The yoke is the swinging frame that carries a patient's foot on a powered ankle trainer. Datum: the ankle axis at mid-width, x up the leg, z to the toes.

It hangs between two fixed plates whose inner faces are 122 mm apart. On each side an axle with an 8.04 mm spigot, 4 mm long, is pressed in from outside; shims allow an outer width of 110 to 118 mm. The foot goes between the sides.

A footplate lies on the plane x = -95, held by 4.2 mm screws at z 33 and 68, 31 mm either side of the middle. A heel fork lies on the same face, on M5 screws at z -13 and 11, 27 mm either side.

In a spasm the fork brings 530 N at mid-width, against 30 N m from the foot. It swings 40 degrees each way, and fingers can reach its edges. Please plan for 1,500 a year.

A U-shaped sheet links both axles to the footplate and leaves the space between them open for the foot. It is 4 mm S355, ordered in its cold-forming grade because the bends have an inside radius of one thickness.

The outer width of 114 mm sits in the middle of what the shims can take up, so either arm may come out 2 mm in or out. The back runs from z -24 to 84, behind both the heel fork and the footplate's screws. As a simple beam between the arms it carries 530 × 114 / 4 = 15,100 N mm on a section of 108 × 4 mm, or about 52 MPa from the rod alone.

Each arm ends in a 24 mm radius round its axle and widens towards the back, where the two arms stiffen it like the flanges of a channel.

The blank is laser-cut and bent. The axle seats are drilled and reamed in line afterwards, because bending would shift them. Tumbling rounds the edges before powder coating.

CAD program (CadQuery, mm):

```python
"""Yoke."""

from math import acos, atan2, cos, degrees, hypot, radians, sin
import cadquery as cq

CLEAR = {4: 4.5, 5: 5.5}
FORK_SCREW_Y = 27
YOKE_T, YOKE_W, ARM_R, ARM_TOP = 4, 114, 24, 84
SOLE_X, PLATE_DEPTH = -78, 17
YOKE_FACE = SOLE_X - PLATE_DEPTH
SOLE_SCREWS = [(x, y) for x in (33, 68) for y in (-31, 31)]
HEEL_SCREWS = (-13, 11)
AXLE_HOLE = 8


def polar(r, angle, centre=(0, 0)):
    return centre[0] + r * cos(radians(angle)), centre[1] + r * sin(radians(angle))


HEEL_HOLES = [(y, z) for z in HEEL_SCREWS for y in (-FORK_SCREW_Y, FORK_SCREW_Y)]

back, half = YOKE_FACE - YOKE_T, YOKE_W / 2

# The side view: the straights touch the round arm end and the round top corner
neck = (-36, ARM_R + 2)
top_r = 7
top = (SOLE_X - 1, ARM_TOP - top_r)
arm_angle = degrees(atan2(neck[1], neck[0]) - acos(ARM_R / hypot(*neck)))
dx, dz = neck[0] - top[0], neck[1] - top[1]
top_angle = degrees(atan2(dz, dx) + acos(top_r / hypot(dx, dz)))

yoke = (
    cq.Workplane("XZ")
    .moveTo(back, -ARM_R)
    .lineTo(0, -ARM_R)
    .threePointArc((ARM_R, 0), polar(ARM_R, arm_angle))
    .lineTo(*neck)
    .lineTo(*polar(top_r, top_angle, top))
    .threePointArc(polar(top_r, (top_angle + 90) / 2, top), (top[0], ARM_TOP))
    .lineTo(back, ARM_TOP)
    .close()
    .extrude(half, both=True)
    .edges("|Z and <X")
    .fillet(2 * YOKE_T)
)

# The inside of the channel
inside = (
    cq.Workplane("XY")
    .box(200, YOKE_W - 2 * YOKE_T, 200, centered=(False, True, True))
    .edges("|Z and <X")
    .fillet(YOKE_T)
    .translate((YOKE_FACE, 0, 0))
)
yoke = yoke.cut(inside)

# Axle, heel and sole screw holes
yoke = (
    yoke.cut(cq.Workplane("XZ").circle(AXLE_HOLE / 2).extrude(YOKE_W, both=True))
    .cut(cq.Workplane("YZ").pushPoints(HEEL_HOLES).circle(CLEAR[5] / 2).extrude(-150))
    .cut(cq.Workplane("YZ").pushPoints([(y, z) for z, y in SOLE_SCREWS]).circle(CLEAR[4] / 2).extrude(-150))
)

result = yoke
```
